- 200 a year, for the shoulder of a palletizing robot.
- The lower arm's hub has a round window of about 290 mm on the shoulder axis, through which twelve M16 drive screws are tightened. This part closes it.
- Datum: the hub's machined outer face, 354 mm across.
- The hub has six M6 threads on a 322 mm circle, 18 mm deep.
- The screw heads lie about 200 mm inside the face, so nothing reaches out through the window.
- It swings with the arm and carries no load beyond knocks and a fitter's hand.
- Wet hall with splashes, 5 to 40 °C. It comes off only for work on the drive.

With no load to carry, the part needs only a flat rim and a closed shell. I sand-cast it in A356, rim up, so one facing cut and six drilled holes finish it.

The rim is 350 mm across and 8 mm thick, and covers the hub's face to within 2 mm of its edge. The 6.6 mm holes on 322 mm pass M6 screws. With the screws about 160 mm apart, splashes would creep in between two dry faces, so a bead of liquid gasket goes on the rim, between the hub's window and the screw holes, before it is screwed down. Thread sealant on the screws shuts the way past their heads. Each time the cap has been off, both are cleaned away and renewed. The shell is about 7 mm thick all over, so it freezes evenly. Its side leans in by about 4.5°, which draws easily from the sand, and the outer edge has a 46 mm radius, so it has no corner to catch on. It stands 60 mm out from the hub, which leaves room for that radius above the rim, and weighs about 2.4 kg. At 235 mm, with the same wall and slope, it would weigh 4.8 kg, and nothing would fill the depth.

CAD program (build123d, mm):

```python
"""Hub cap."""

from collections import namedtuple
from math import cos, radians, sin
from build123d import *

STOCK = 3
CLEAR = {3: 3.4, 4: 4.5, 5: 5.5, 6: 6.6, 8: 9, 10: 11, 12: 13.5, 16: 17.5, 20: 22, 24: 25}
HUB_CAP, HUB_CAP_LONG, HUB_CAP_CIRCLE, HUB_CAP_RIM = 350, 60, 322, 8
CENTRE = [(0, 0)]


def polar(radius, angle, centre=(0, 0)):
    return centre[0] + radius * cos(radians(angle)), centre[1] + radius * sin(radians(angle))


def circle_of(d, count, start=0, centre=(0, 0)):
    return [polar(d / 2, start + 360 * k / count, centre) for k in range(count)]


def half_section(*points):
    """A turned outline of (radius, z) points, to revolve about Z."""
    with BuildSketch(Plane.XZ) as sketch:
        Polygon(*points, align=None)
    return sketch.sketch


def outline(*points):
    """A polygon of (x, y, corner radius) points, anticlockwise."""
    with BuildSketch() as sketch:
        Polygon(*[point[:2] for point in points], align=None)
        for x, y, radius in points:
            if radius:
                fillet(sketch.vertices().sort_by_distance((x, y, 0))[0], radius)
    return sketch.sketch


class Datum(namedtuple("Datum", "z way frame", defaults=(1, Plane.XY))):
    """A machined level of a frame; the metal lies behind it, and way says where the tool comes from."""

    def at(self, spot=(0, 0), lift=0):
        return Plane(self.frame.from_local_coords((*spot, self.z + self.way * lift)), self.frame.x_dir, self.frame.z_dir * self.way)


class Round:
    def cutters(self):
        with BuildPart() as cutter:
            revolve(half_section(*self.profile()), Axis.Z)
        return [self.datum.at(spot).location * cutter.part for spot in self.spots]


class Pad(namedtuple("Pad", "datum spots d hollow high", defaults=(0, STOCK + 1)), Round):
    """A round face, cleared of its stock; hollow is what is open in its middle."""

    def profile(self):
        return (0, 0), (self.d / 2, 0), (self.d / 2, self.high), (0, self.high)


class Drilled(namedtuple("Drilled", "datum spots d deep through reamed", defaults=(True, False)), Round):
    def profile(self):
        floor = -self.deep - (STOCK + 1) * self.through
        return (0, floor), (self.d / 2, floor), (self.d / 2, 0.2), (0, 0.2)


def cutters(features):
    return [cutter for feature in features.values() for cutter in feature.cutters()]


HUB_CAP_CUTS = {
    "rim face": Pad(Datum(0, -1), CENTRE, HUB_CAP + 10, 250),  # takes a bead of liquid gasket inside the screw holes
    "screw holes": Drilled(Datum(0, -1), circle_of(HUB_CAP_CIRCLE, 6), CLEAR[6], HUB_CAP_RIM),
}


def hub_cap_casting():
    with BuildPart() as cap:
        revolve(Plane.XZ * outline((134, -STOCK, 0), (HUB_CAP / 2, -STOCK, 0), (HUB_CAP / 2 - 0.4, HUB_CAP_RIM, 2), (140, HUB_CAP_RIM, 6), (136, HUB_CAP_LONG, 46), (0, HUB_CAP_LONG, 0),
                                   (0, HUB_CAP_LONG - 7, 0), (129.5, HUB_CAP_LONG - 7, 39)), Axis.Z)
    return cap.part


with BuildPart() as cap:
    add(hub_cap_casting())
    add(cutters(HUB_CAP_CUTS), mode=Mode.SUBTRACT)

result = cap.part
```
